Screen glasses for headset users hold on by squeezing the head, with nothing over the ear. This part is the left-hand spring. Datum: the middle of its joint with the front, 69.5 mm left of the face's centre plane.

- Front: a 0.91 mm sheet, splayed 9.5° outward to the rear and ending 6.5 mm behind the datum. This part laps its inner face. Screws with 1.37 mm shoulders sit 3.6 mm ahead of and behind the datum.
- Two soft tips slip on. The upper starts 66.8 mm back and 31.5 mm up, and runs level. The lower starts 26.9 mm back and 32 mm down, and points 45° down and back.
- Tip pockets: 2.3 mm wide, widening to a 3.2 mm circle centred 7.5 mm in, and 0.41 mm thick, in stretchy rubber.
- Grip of 0.8 to 2 N on heads 140 to 160 mm wide. The front gives a third of the spread.
- No set at 2.5 N on the upper tip.
- It must clear the face behind the joint.

Grip may vary little over 20 mm of head width, so the spring must be soft and travel far. I curve the upper prong inward through 29° at a radius of 105 mm, which lets the tips of a pair rest about 79 mm apart. The lower prong curves only 9°.

The material is spring-hard 301 stainless strip, 0.61 mm thick, yielding near 1120 MPa. Stem and both prongs come from one blank, so no weld softens the fork. The upper prong tapers from about 3 mm to 1.5 mm. Where it is 2.05 mm wide, 2.5 N on a 43 mm lever gives about 850 MPa. The 3.6 mm stem sees about 740 MPa at the end of the front's sheet.

Two 1.4 mm holes fit the screw shoulders closely, and a 1 mm spare hole lies between them. Behind the lap, a crank with 3.5 mm bends carries the fork 3 mm outward, clear of the face. Each prong ends in a 2.3 mm tang with a 3.2 mm round head, which keeps its tip on.

The model, in OpenSCAD:

```openscad
// Left temple.

$fn = 96;

FRONT_T = 0.91;  // spring strip; the thinner temples take two thirds of the spread
TEMPLE_T = 0.61;
SPLAY = 9.5;
END_R = 0.4;
SCREW_SPACING = 7.2;
SPARE_HOLE = 1;
SCREW_HOLE = 1.4;
STEM_W = 3.6;
STEM_AHEAD = 8.5;
STEM_BEHIND = 9.8;
CRANK_R = 3.5;
CRANK_FLAT = 1;
CRANK_OUT = 39;
CRANK_IN = 61;
FORK_X = 14.3;
FORK_R = 1.2;
FORK_FLAT = 3.5;
PRONG_R = 105;  // each prong has an inward curve of its own
UPPER_TURN = 29;
LOWER_TURN = 9;
PRONG_FLAT = 14;
// each row of a course: straight, bend radius, bend angle
TEMPLE_COURSE = [[STEM_AHEAD + STEM_BEHIND, CRANK_R, -CRANK_OUT], [CRANK_FLAT, CRANK_R, CRANK_IN],
                 [FORK_FLAT, PRONG_R, UPPER_TURN], [PRONG_FLAT, 0, 0]];
LOWER_AT = [17.4, -14.6, -65];  // where the lower prong's course leaves the fork: back, up, slope
LOWER_COURSE = [[CRANK_FLAT, PRONG_R, LOWER_TURN], [PRONG_FLAT, 0, 0]];
UPPER_EDGE = [[18.8, 7.1], [23.3, 12.2], [28.2, 17.3], [33.5, 22.3], [38.2, 26.2], [43.9, 29.5], [49.3, 30.9], [57, 31.9]];
REAR_EDGE = [[59, 30.3], [51.8, 29.7], [46.5, 28.7], [42.1, 27], [38.7, 24.6], [33.1, 19.5], [28.3, 14.4], [23.9, 9.1], [19.7, 3.7],
             [17.5, -1.5], [17.5, -8], [18.4, -14.6], [20.8, -22], [23.7, -27.2]];
LOWER_EDGE = [[21.6, -27.6], [18.8, -22], [16.4, -14.6], [15.1, -8]];
UPPER_TANG = [66.8, 31.5, 0];  // where the upper prong enters its tip: back, up, slope
LOWER_TANG = [2.6, 0, 1.8];  // the same for the lower prong, from the end of its curve
LOWER_SWEEP = 20;
TANG_W = 2.3;
TANG_L = 7.5;
TANG_HEAD = 3.2;  // a round head keeps the tip on
TIP_T = 3.7;

BEND_STEPS = 48;  // facets in each bend of the strip
EDGE_STEP = 0.5;  // length of the facets along the prongs' edges
EPS = 0.01;

// Places are 4x4 matrices, as multmatrix takes them.
function move(v) = [[1, 0, 0, v.x], [0, 1, 0, v.y], [0, 0, 1, v.z], [0, 0, 0, 1]];
function turn_y(a) = [[cos(a), 0, sin(a), 0], [0, 1, 0, 0], [-sin(a), 0, cos(a), 0], [0, 0, 0, 1]];
function turn_z(a) = [[cos(a), -sin(a), 0, 0], [sin(a), cos(a), 0, 0], [0, 0, 1, 0], [0, 0, 0, 1]];

function last(list) = list[len(list) - 1];
function reversed(list) = [for (i = [len(list) - 1 : -1 : 0]) list[i]];

// The position of a point given in the frame of a place.
function point(place, x = 0, y = 0, z = 0) =
    let (p = place * [x, y, z, 1]) [p[0], p[1], p[2]];

// The places from the start to the end of the bend in each row of a course.
function walk(place, course, i = 0) =
    i == len(course) ? [] :
    let (
        radius = course[i][1],
        angle = course[i][2],
        start = place * move([course[i][0], 0, 0]),
        side = angle > 0 ? radius : -radius,
        steps = angle == 0 ? 0 : BEND_STEPS,
        bend = [for (k = [0 : steps])
            start * move([0, side, 0]) * turn_z(angle * k / BEND_STEPS) * move([0, -side, 0])]
    )
    concat([bend], walk(last(bend), course, i + 1));

// A place on the straight run from start: its x runs along the prong, its y through the sheet.
function on_temple(start, at) =
    let (
        x = point(start)[0],
        run = (at[0] - x) / (point(start, 1)[0] - x)
    )
    start * move([run, 0, at[1]]) * turn_y(-at[2]);

SCREWS = [for (way = [-1, 1]) [way * SCREW_SPACING / 2, 0]];
STEM_INSET = (FRONT_T + TEMPLE_T) / 2;
STEM = turn_z(-SPLAY) * move([0, STEM_INSET, 0]);
TEMPLE_START = STEM * move([-STEM_AHEAD, 0, 0]);
TEMPLE_BENDS = walk(TEMPLE_START, TEMPLE_COURSE);
TEMPLE_L = [for (row = TEMPLE_COURSE) row[0] + row[1] * abs(row[2]) * PI / 180] * [1, 1, 1, 1];
LOWER = on_temple(last(TEMPLE_BENDS[1]), LOWER_AT);
LOWER_BENDS = walk(move([0, 0, 0]), LOWER_COURSE);
TANGS = [on_temple(last(TEMPLE_BENDS[2]), UPPER_TANG),
         LOWER * last(LOWER_BENDS[0]) * move(LOWER_TANG) * turn_y(-LOWER_SWEEP)];

// The strip along a course, seen from above.
module sheet_section(place, course, thickness) {
    half = thickness / 2;
    places = concat([place], [for (bend = walk(place, course)) each bend]);
    left = [for (p = places) let (q = point(p, 0, half)) [q[0], q[1]]];
    right = [for (p = places) let (q = point(p, 0, -half)) [q[0], q[1]]];
    polygon(concat(left, reversed(right)));
}

// Distances along the chords between points.
function chord_params(points, i = 0, so_far = 0) =
    i == len(points) - 1 ? [so_far] :
    concat([so_far], chord_params(points, i + 1, so_far + norm(points[i + 1] - points[i])));

// The slope at an end point i of the cubic through it and the next three points.
function end_slope(points, params, i, way) =
    let (
        d = [for (k = [0 : 3]) params[i + way * k] - params[i]],
        v = [for (k = [0 : 3]) points[i + way * k] - points[i]]
    )
    v[1] * d[2] * d[3] / (d[1] * (d[2] - d[1]) * (d[3] - d[1]))
    + v[2] * d[1] * d[3] / (d[2] * (d[1] - d[2]) * (d[3] - d[2]))
    + v[3] * d[1] * d[2] / (d[3] * (d[1] - d[3]) * (d[2] - d[3]));

// The slopes from point i - 1 on that keep the curvature continuous;
// the slope at i - 1 is a - b * the slope at i.
function slopes(points, params, end, a, b = 0, i = 1) =
    i == len(points) - 1 ? [a - b * end, end] :
    let (
        p = 1 / (params[i] - params[i - 1]),
        q = 1 / (params[i + 1] - params[i]),
        pull = 3 * (p * p * (points[i] - points[i - 1]) + q * q * (points[i + 1] - points[i])),
        den = 2 * (p + q) - p * b,
        rest = slopes(points, params, end, (pull - p * a) / den, q / den, i + 1)
    )
    concat([a - b * rest[0]], rest);

// A smooth cubic curve through points: its points, parameters and slopes.
function spline(points) =
    let (
        params = chord_params(points),
        n = len(points) - 1
    )
    [points, params, slopes(points, params, end_slope(points, params, n, -1), end_slope(points, params, 0, 1))];

// The position and the slope of a spline at u.
function spline_at(edge, u) =
    let (
        t = edge[1],
        i = max([for (k = [0 : len(t) - 2]) if (k == 0 || t[k] <= u) k]),
        h = t[i + 1] - t[i],
        s = (u - t[i]) / h,
        a = edge[0][i],
        b = edge[0][i + 1],
        ma = edge[2][i],
        mb = edge[2][i + 1]
    )
    [
        (1 + 2 * s) * pow(1 - s, 2) * a + s * s * (3 - 2 * s) * b
            + h * s * pow(1 - s, 2) * ma + h * s * s * (s - 1) * mb,
        6 * s * (1 - s) / h * (b - a) + (1 - s) * (1 - 3 * s) * ma + s * (3 * s - 2) * mb
    ];

// Points along a spline between two parameters.
function trim(edge, from, to) =
    let (steps = ceil((to - from) / EDGE_STEP))
    [for (k = [0 : steps]) spline_at(edge, from + (to - from) * k / steps)[0]];

// The centre of a rounding that touches a prong's edge at u.
function centre(edge, u) =
    let (
        at = spline_at(edge, u),
        tangent = at[1] / norm(at[1])
    )
    at[0] + [-tangent[1], tangent[0]] * FORK_R;

// Where on a prong's edge the rounding also touches the stem.
function fork_param(edge, side, near, far, tries = 60) =
    let (u = (near + far) / 2)
    tries == 0 ? u :
    side * centre(edge, u)[1] < STEM_W / 2 + FORK_R
        ? fork_param(edge, side, u, far, tries - 1)
        : fork_param(edge, side, near, u, tries - 1);

// A prong's edge up to its rounding at the stem, and the rounding.
function fork_edge(points, side) =
    let (
        edge = spline(points),
        end = last(edge[1]),
        u = side > 0 ? fork_param(edge, side, 0, end) : fork_param(edge, side, end, 0),
        middle = centre(edge, u),
        tangent = spline_at(edge, u)[1],
        on_stem = -90 * side,
        on_prong = atan2(tangent[1], tangent[0]) - 90,
        steps = $fn / 4,
        rounding = [for (k = [0 : steps - 1])
            let (a = on_stem + (on_prong - on_stem) * k / steps)
            middle + FORK_R * [cos(a), sin(a)]]
    )
    side > 0 ? concat(rounding, trim(edge, u, end)) : concat(trim(edge, 0, u), reversed(rounding));

// The corners of a tang from the side.
function tang_corners(place) =
    [for (c = [[0, 1], [TANG_L, 1], [TANG_L, -1], [0, -1]])
        let (p = point(place, c[0], 0, c[1] * TANG_W / 2)) [p[0], p[2]]];

// The stem and both prongs from the side.
module temple_outline() {
    upper = tang_corners(TANGS[0]);
    lower = tang_corners(TANGS[1]);
    ahead = -STEM_AHEAD - TEMPLE_T;
    upper_edge = fork_edge(concat([[FORK_X, STEM_W / 2]], UPPER_EDGE, [upper[0]]), 1);
    lower_edge = fork_edge(concat([lower[3]], LOWER_EDGE, [[FORK_X, -STEM_W / 2]]), -1);
    rear_edge = spline(concat([upper[3]], REAR_EDGE, [lower[0]]));
    polygon(concat(
        [[ahead, -STEM_W / 2], [ahead, STEM_W / 2]],
        upper_edge,
        [upper[1], upper[2]],
        trim(rear_edge, 0, last(rear_edge[1])),
        [lower[1], lower[2]],
        lower_edge
    ));
}

// The strip as it is cranked and curved, before its outline is cut.
module temple_sheet() {
    difference() {
        linear_extrude(height = 2 * TEMPLE_L, center = true)
            sheet_section(TEMPLE_START, TEMPLE_COURSE, TEMPLE_T);
        // beyond the start of the lower prong's course
        multmatrix(LOWER)
            translate([EPS, -2 * TEMPLE_L, -2 * TEMPLE_L])
                cube([2 * TEMPLE_L, 4 * TEMPLE_L, 4 * TEMPLE_L]);
    }
    multmatrix(LOWER)
        linear_extrude(height = 2 * TANG_L, center = true)
            sheet_section(move([0, 0, 0]), LOWER_COURSE, TEMPLE_T);
}

// What the rounding of the stem's front corners takes away.
module end_corners() {
    multmatrix(TEMPLE_START)
        rotate([90, 0, 0])
            linear_extrude(height = 2 * TEMPLE_T, center = true)
                for (side = [0, 1])
                    mirror([0, side])
                        difference() {
                            translate([-EPS, STEM_W / 2 - END_R])
                                square(END_R + EPS);
                            translate([END_R, STEM_W / 2 - END_R])
                                circle(r = END_R);
                        }
}

module holes() {
    multmatrix(STEM)
        rotate([90, 0, 0]) {
            cylinder(h = 2 * TEMPLE_T, d = SPARE_HOLE, center = true);
            for (screw = SCREWS)
                translate(screw)
                    cylinder(h = 2 * TEMPLE_T, d = SCREW_HOLE, center = true);
        }
}

module left_temple() {
    difference() {
        intersection() {
            union() {
                rotate([90, 0, 0])
                    linear_extrude(height = 2 * TEMPLE_L, center = true)
                        temple_outline();
                for (place = TANGS)
                    multmatrix(place)
                        translate([TANG_L, 0, 0])
                            rotate([90, 0, 0])
                                cylinder(h = TIP_T, d = TANG_HEAD, center = true);
            }
            temple_sheet();
        }
        end_corners();
        holes();
    }
}

left_temple();
```
